This steering arm comes loose in a servo's pack, and the user screws it onto the output shaft.

- The shaft has a standard 25-tooth spline, 5.9 mm over the tips and 5.2 at the roots, 3.8 long. Its end is tapped M3, 6 deep.
- The screw is M3 x 6 with a head 5.6 mm across and 2.4 high, which should not stand proud.
- The servo's roof lies 4.7 mm below the shaft's end, and the arm sweeps over it.
- Links attach 15 and 20 mm from the axis by ball studs with a hexagon 2.5 mm across flats, which must not turn.
- A link pulls with up to 28 N at the inner stud or 21 N at the outer one, in either direction; each puts 0.42 N m on the spline.
- It is used outdoors, wet and dirty.
- Quantity: 50,000 a year.

The loads are small for a plastic arm. At the spline, 0.42 N m is about 150 N spread over 25 teeth 3.6 mm long, near 5 MPa. Acetal takes that, ignores water and moulds the fine socket directly, with 0.02 mm of play.

The hub is 10 mm across, which leaves 2 mm of wall round the socket, and 5.4 mm high, so the arm passes well above the roof. The shaft's end meets a 1.6 mm web that the screw clamps, with about 4 mm of thread in the shaft. A counterbore 3.2 mm deep sinks the head.

The arm is 3 mm thick and about 12 wide. At the hub's edge, 21 N × 15 mm bends it at only about 4 MPa. The stud holes are hexagons, so the studs can't turn. They measure 2.56 across flats at the inner face, and draft narrows the outer hole to 2.45 at its far end, where it pinches the stud. A boss 3.2 mm high on the outer face deepens the hole at 20 mm to 6.2, for a longer grip on the stud that has the longest lever.

CAD program (CadQuery, mm):

```python
"""Single horn, drawn upside down: the outer face lies at z = 0, the hub points up, and the shaft's end comes to z = 4.8."""

import math
import cadquery as cq

DRAFT = 0.75
BLEND_R = 0.2
SPLINE_TEETH, SPLINE_D, SPLINE_ROOT_D = 25, 5.9, 5.2  # standard 25T servo spline
ARM_T, HEX_AF, HUB_D, HUB_EDGE_R = 3, 2.5, 10, 0.25  # the hexagons take 3 mm ball studs
SOCKET_DEPTH, SOCKET_PLAY, HORN_HOLE_D = 3.6, 0.02, 3.2
HORN_WEB, HORN_COUNTERBORE_D = 1.6, 6
BOSS_D, BOSS_DRAFT = 6.2, 2
MARK_DEPTH, EJECTOR_D, EJECTOR_Y, STAMP_D, STAMP_X = 0.1, 3, 3, 4, 8
SINGLE_HOLES, SINGLE_BOSS, SINGLE_BOSS_H = (15, 20), (20, 21.7), 3.2
SINGLE_TIP = 24.9
SINGLE_W, SINGLE_DRAFT, SINGLE_HUB_H, HUB_PIN_R, HUB_PIN_D = 12.1, 5, 5.4, 4, 1.1
SINGLE_RIM, RIM_H, RIM_DRAFT = 0.15, 1.5, 12
TOP = ARM_T + SINGLE_HUB_H


def tan(degrees):
    return math.tan(math.radians(degrees))


def polar(r, degrees):
    return r * math.cos(math.radians(degrees)), r * math.sin(math.radians(degrees))


def serration(z, play=0):
    """The spline's V teeth, with a small land at tip and root."""
    pitch, root_r, tip_r = 360 / SPLINE_TEETH, SPLINE_ROOT_D / 2 + play, SPLINE_D / 2 + play
    tooth = ((root_r, -0.4), (tip_r, -0.1), (tip_r, 0.1), (root_r, 0.4))
    points = [polar(r, (k + part) * pitch) for k in range(SPLINE_TEETH) for r, part in tooth]
    return cq.Workplane("XY", origin=(0, 0, z)).polyline(points).close()


# Round-ended arm
middle = (SINGLE_TIP - SINGLE_W / 2) / 2
length = SINGLE_TIP + SINGLE_W / 2
arm = (
    cq.Workplane("XY")
    .center(middle, 0)
    .slot2D(length, SINGLE_W)
    .extrude(ARM_T, taper=SINGLE_DRAFT)
)
# the arm flares toward its outer face
rim = (
    cq.Workplane("XY")
    .center(middle, 0)
    .slot2D(length + 2 * SINGLE_RIM, SINGLE_W + 2 * SINGLE_RIM)
    .extrude(RIM_H, taper=RIM_DRAFT)
)
part = arm.union(rim).faces(">Z").edges().fillet(BLEND_R)

# Hub, rounded at its top and its foot
hub = (
    cq.Workplane("XY", origin=(0, 0, ARM_T))
    .circle(HUB_D / 2 + SINGLE_HUB_H * tan(BOSS_DRAFT))
    .extrude(SINGLE_HUB_H, taper=BOSS_DRAFT)
)
part = (
    part.union(hub)
    .edges("%CIRCLE")
    .filter(lambda e: e.Length() > 0.99 * math.pi * HUB_D)
    .fillet(HUB_EDGE_R)
)

# Boss under the arm
boss = (
    cq.Workplane("XY")
    .center(sum(SINGLE_BOSS) / 2, 0)
    .slot2D(SINGLE_BOSS[1] - SINGLE_BOSS[0] + BOSS_D, BOSS_D)
    .extrude(SINGLE_BOSS_H, taper=BOSS_DRAFT)
    .mirror("XY")
)
part = part.union(boss)

# Socket, screw hole and the counterbore for the screw's head
screw_hole = cq.Workplane("XY").circle(HORN_HOLE_D / 2).extrude(TOP)
counterbore = (
    cq.Workplane("XY", origin=(0, 0, -SOCKET_DEPTH - HORN_WEB))
    .circle(HORN_COUNTERBORE_D / 2 + TOP * tan(DRAFT))
    .extrude(TOP, taper=DRAFT)
)
part = (
    part.cut(serration(TOP, SOCKET_PLAY).extrude(-SOCKET_DEPTH))
    .cut(screw_hole)
    .cut(counterbore)
)

# Hexagons with flats across the arm's length, narrowing downward
hex_r = (HEX_AF / 2 + 0.03) / math.cos(math.radians(30))
hexagon = (
    cq.Workplane("XY")
    .polyline([polar(hex_r, angle) for angle in range(30, 390, 60)])
    .close()
    .extrude(ARM_T + SINGLE_BOSS_H, taper=0.5)
    .mirror("XY")
)
for x in SINGLE_HOLES:
    part = part.cut(hexagon.translate((x, 0, ARM_T)))

# The round field at the arm's root, and the ejector marks
arm_top = cq.Workplane("XY", origin=(0, 0, ARM_T))
stamp = arm_top.pushPoints([(STAMP_X, 0)]).circle(STAMP_D / 2).extrude(-MARK_DEPTH)
ejectors = (
    arm_top.pushPoints([(sum(SINGLE_HOLES) / 2, y) for y in (-EJECTOR_Y, EJECTOR_Y)])
    .circle(EJECTOR_D / 2)
    .extrude(-MARK_DEPTH)
)
# seam of the mould's insert for the tip
seam = (
    arm_top.pushPoints([(SINGLE_HOLES[0] + 0.5, 0)])
    .rect(2 * MARK_DEPTH, SINGLE_W)
    .extrude(-MARK_DEPTH)
)
pins = (
    cq.Workplane("XY", origin=(0, 0, TOP))
    .pushPoints([polar(HUB_PIN_R, angle) for angle in (90, 180, 270)])
    .circle(HUB_PIN_D / 2)
    .extrude(-0.6)
)

result = part.cut(stamp).cut(ejectors).cut(seam).cut(pins)
```
